This rib closes the inner end of a drone's removable wing and passes the wing's load to the tubes that join it to the body. Inside the skins the section is 395 mm long, reaching 26 mm above and 20 mm below the chord line at its thickest. Aft of the leading edge come: the spar, 3 mm thick, swept 28°, with a tab 16 mm high centred 3 mm up, at 90 mm; a latch block's 16 x 7 mm spigot, centred 9.5 mm up, at 136 mm; an 18 mm tube sleeve at 185 mm; a 14 x 7 mm electrical plug at 231 mm; and a 10 mm sleeve at 309 mm. The last three are on the chord line. In a 4 g pull-up the larger sleeve presses with up to 150 N. 240 ribs a year, left and right.

Five neighbours have to line up on one face, so I want all their openings cut in one setting. Laser-cut aircraft plywood does that, and it bonds to skins and sleeves. At 3 mm thick the large sleeve bears 150 / (18 × 3) = 2.8 MPa, with more than 10 mm of wood left above and below the hole.

The outline follows the skins with 0.12 mm for glue. It starts 7 mm behind the leading edge and stops 20 mm short of the trailing edge, where it is still about 5 mm high; beyond that it would be a fragile sliver.

Slots are 0.2 mm larger than what enters them. The spar's slot is 5.2 mm wide although the spar is 3 mm thick, because the spar crosses at 28°. Two rounded windows take out wood where nothing passes. The rib is flat, so one cutting serves both wings.

The part in build123d (millimetres):

```python
"""Root rib. x runs aft from its front end, 7 mm behind the leading edge, y up from the chord line, z through the thickness.
The stations below are measured from the drone's nose, where this rib's leading edge lies at 209."""

import math
from bisect import bisect
from functools import cache
from build123d import *

BOND, PARTING = 0.12, 0.09  # glue line, and half of the one between upper and lower skin
PLY, WEB_PLY = 3, 2
TAB_PLAY = 0.2  # a slot is so much larger than its tab
REFLEX = 0.5  # the section is fuller above at the front and below at the rear
ROOT, KINK, TIP, ROOT_GAP = 255, 485, 1070, 0.3
BODY = [(0, 1, 680, 62, 46, 0), (25, 11, 676, 60, 44, 0), (50, 45, 666, 54, 39, 0), (75, 88, 652, 45, 33, 0), (100, 119, 639, 38, 28, 0),
        (140, 148, 621, 31, 24, 0), (195, 177, 609, 28, 22, 0), (ROOT, 209, 604, 26, 20, 0)]
WING = [BODY[-1], (KINK, 346, 616, 17, 12, 0), (TIP, 688, 858, 10, 7, 5)]
TIP_BLOCK = 22
HINGE_AT = 0.75
HINGE_GAP = 0.8
FRONT_FRAME, MAIN_FRAME, REAR_FRAME, KEEL_Y, ROOT_RIB_Y, THRUST_Y = 74, 380, 530, 60, 250, 160
JOINERS, JOINER_END = ((394, 16), (518, 8)), 403  # x and diameter
SPAR = ((296, ROOT), (728, TIP))
OUTER_RIB_Y = 780
RIB_NOSE = 14
THRUST_BLOCK = (574, 24)
SPAR_TAB = (3, 16)
RETAINER_X = 345
RETAINER_Z = 8
RETAINER_SPIGOT = (16, 7)
PLUG_X, PLUG = 440, (14, 7)  # servo plug at each root
Z = Vector(0, 0, 1)
SIDES = (-1, 1)  # left, right


def cos(degrees):
    return math.cos(math.radians(degrees))


def tan(degrees):
    return math.tan(math.radians(degrees))


def spot(place, *point):
    return (place * Pos(*point)).position


HINGE_ENDS = [(r[1] + HINGE_AT * (r[2] - r[1]), r[0]) for r in WING[1:]]
SWEEP = math.degrees(math.atan2(HINGE_ENDS[1][0] - HINGE_ENDS[0][0], TIP - KINK))


@cache
def body_curve(column_number):
    """Stations, values and curvatures of a cubic spline through one column of BODY, across both sides."""
    ys = [-r[0] for r in BODY[:0:-1]] + [r[0] for r in BODY]
    vs = [r[column_number] for r in BODY[:0:-1] + BODY]
    bends = [0.0] * len(ys)
    for _ in range(60):
        for i in range(1, len(ys) - 1):
            a, b = ys[i] - ys[i - 1], ys[i + 1] - ys[i]
            bends[i] = (6 * ((vs[i + 1] - vs[i]) / b - (vs[i] - vs[i - 1]) / a) - a * bends[i - 1] - b * bends[i + 1]) / (2 * (a + b))
    return ys, vs, bends


def body_row(y):
    values = []
    for k in range(1, 6):
        ys, vs, bends = body_curve(k)
        i = min(max(bisect(ys, y) - 1, 0), len(ys) - 2)
        h = ys[i + 1] - ys[i]
        t = (y - ys[i]) / h
        values.append(vs[i] * (1 - t) + vs[i + 1] * t + h * h / 6 * (((1 - t) ** 3 - 1 + t) * bends[i] + (t**3 - t) * bends[i + 1]))
    return values


def wing_row(y):
    a, b = WING[:2] if abs(y) < KINK else WING[1:]
    return [u + (v - u) * (abs(y) - a[0]) / (b[0] - a[0]) for u, v in zip(a[1:], b[1:])]


def row(y):
    return body_row(y) if abs(y) <= ROOT else wing_row(y)


def fullness(s):
    """NACA four-digit thickness at a share of the chord, 1 at its thickest."""
    return 2.969 * math.sqrt(s) - 1.26 * s - 3.516 * s**2 + 2.843 * s**3 - 1.036 * s**4


def foil(s, y, side):
    """A point on the inside of the upper (1) or lower (-1) skin."""
    lead, trail, above, below, rise = row(y)
    return Vector(lead + s * (trail - lead), y, side * (above if side > 0 else below) * fullness(s) * (1 + side * REFLEX * (0.3 - s)) + rise * s + side * PARTING)


def normal(s, y, side):
    along = foil(s + 1e-6, y, side) - foil(max(s - 1e-6, 0), y, side) if s else Z * side
    return along.normalized().cross(foil(s, y + 0.5, side) - foil(s, y - 0.5, side)).normalized() * side


def share(x, y):
    lead, trail = row(y)[:2]
    return max((x - lead) / (trail - lead), 1e-4)


def height(x, y, side=1, out=0.0):
    """Height of the surface that lies so far outside the skin's inside."""
    s = share(x, y)
    return foil(s, y, side).Z + out / normal(s, y, side).Z


def spar_x(y):
    (x0, y0), (x1, y1) = SPAR
    return x0 + (x1 - x0) * (y - y0) / (y1 - y0)


def hinge_x(y, ahead=0.0):
    return HINGE_ENDS[0][0] + (y - KINK) * tan(SWEEP) - ahead / cos(SWEEP)


def rib_line(y, start, end):
    return (start, y + PLY), (end, y + PLY)


def wing_rib_line(y, end):
    return rib_line(y, row(y + PLY)[0] + RIB_NOSE, end)


def frame_line(x, half):
    return (x, -half), (x, half)


SPAR_SWEEP = math.degrees(math.atan2(SPAR[1][0] - SPAR[0][0], TIP - ROOT))
WING_BAY = ROOT + ROOT_GAP + PLY, TIP - TIP_BLOCK - 0.2  # from the root rib to the tip block
WEBS = {"front frame": frame_line(FRONT_FRAME, KEEL_Y + PLY),
        "main frame": frame_line(MAIN_FRAME, ROOT_RIB_Y - PLY),
        "rear frame": frame_line(REAR_FRAME, ROOT_RIB_Y - PLY),
        "keel": rib_line(KEEL_Y, FRONT_FRAME + PLY, MAIN_FRAME),
        "body rib": rib_line(ROOT_RIB_Y - PLY, 211, 584),
        "thrust rib": rib_line(THRUST_Y, REAR_FRAME + PLY, THRUST_BLOCK[0] + 16),
        "root rib": rib_line(ROOT + ROOT_GAP, 216, 584),
        "joiner rib": wing_rib_line(JOINER_END - PLY, 590),
        "kink rib": wing_rib_line(KINK - PLY, 596),
        "outer rib": wing_rib_line(OUTER_RIB_Y, hinge_x(OUTER_RIB_Y, HINGE_GAP / 2 + WEB_PLY + 0.1)),
        "spar": [(spar_x(y), y) for y in (WING_BAY[0] + 1.5, WING_BAY[1])],
        "rear web": [(hinge_x(y, HINGE_GAP / 2 + WEB_PLY), y) for y in (KINK + 1, WING_BAY[1])]}


def web_place(name, side=1, thick=PLY):
    a, b = [Vector(x, side * y) for x, y in WEBS[name]]
    along = (b - a).normalized()
    return Plane(a - along.cross(Z) * (thick if side < 0 else 0), along, along.cross(Z)).location


def web_edge(name, side, faces, gap=BOND, straight=False):
    """Points along a frame or rib, a gap inside one skin at each of the faces named; x runs along it from its start."""
    a, b = [Vector(p) for p in WEBS[name]]
    place, length = web_place(name), (b - a).length
    runs = [length * (1 - cos(180 * k / 32)) / 2 for k in range(33)] if name in ("keel", "body rib", "root rib") else [length * k / 24 for k in range(25)]
    if straight:
        runs = sorted({0, length / 2, length * 0.75, length, length * max((KINK - a.Y) / (b.Y - a.Y), 0)})
    return [(u, side * min(side * height(*tuple(spot(place, u, 0, w))[:2], side, -gap) for w in faces)) for u in runs]


def web_outline(name, thick=PLY, straight=False):
    """The outline of a frame or rib, a glue line inside the skins."""
    edges = [web_edge(name, side, (0, thick), straight=straight) for side in SIDES]
    with BuildSketch() as outline:
        with BuildLine():
            for points in edges:
                (Polyline if straight else Spline)(*points)
            for k in (0, -1):
                Line(edges[0][k], edges[1][k])
        make_face()
    return outline.sketch


SLEEVE_HOLES = [(x, 0, d + 2.2) for x, d in JOINERS]
ROOT_SLOTS = [(RETAINER_X, RETAINER_SPIGOT[0], RETAINER_Z + PLY / 2, RETAINER_SPIGOT[1]), (PLUG_X, PLUG[0], 0, PLUG[1])]


def spar_slot(name, z=-25, high=50):
    """Where the swept spar meets a rib: x, width, z of the middle, height. This rib takes only the spar's tab, in a closed slot."""
    y = WEBS[name][0][1] - PLY / 2
    return spar_x(y) + PLY / 2 / cos(SPAR_SWEEP), PLY / cos(SPAR_SWEEP) + PLY * tan(SPAR_SWEEP), z, high


name = "root rib"
holes = SLEEVE_HOLES
windows = [(262, 4, 40, 18, 8), (478, 0, 34, 12, 5)]
tabs = ()
slots = [*ROOT_SLOTS, spar_slot("root rib", *SPAR_TAB)]
thick = PLY
straight = False

start = WEBS[name][0][name.endswith("frame")]
with BuildPart() as plate:
    with BuildSketch():
        add(web_outline(name, thick, straight))
        for at, z, high in tabs:
            with Locations((at - start, z)):
                Rectangle(2 * PLY, high)
        for at, z, d in holes:
            with Locations((at - start, z)):
                Circle(d / 2, mode=Mode.SUBTRACT)
        for at, z, length, high, radius in windows:
            with Locations((at - start, z)):
                RectangleRounded(length, high, radius, mode=Mode.SUBTRACT)
        for at, length, z, high in slots:
            with Locations((at - start, z)):
                Rectangle(length + TAB_PLAY, high + TAB_PLAY, mode=Mode.SUBTRACT)
    extrude(amount=thick)

result = plate.part
```
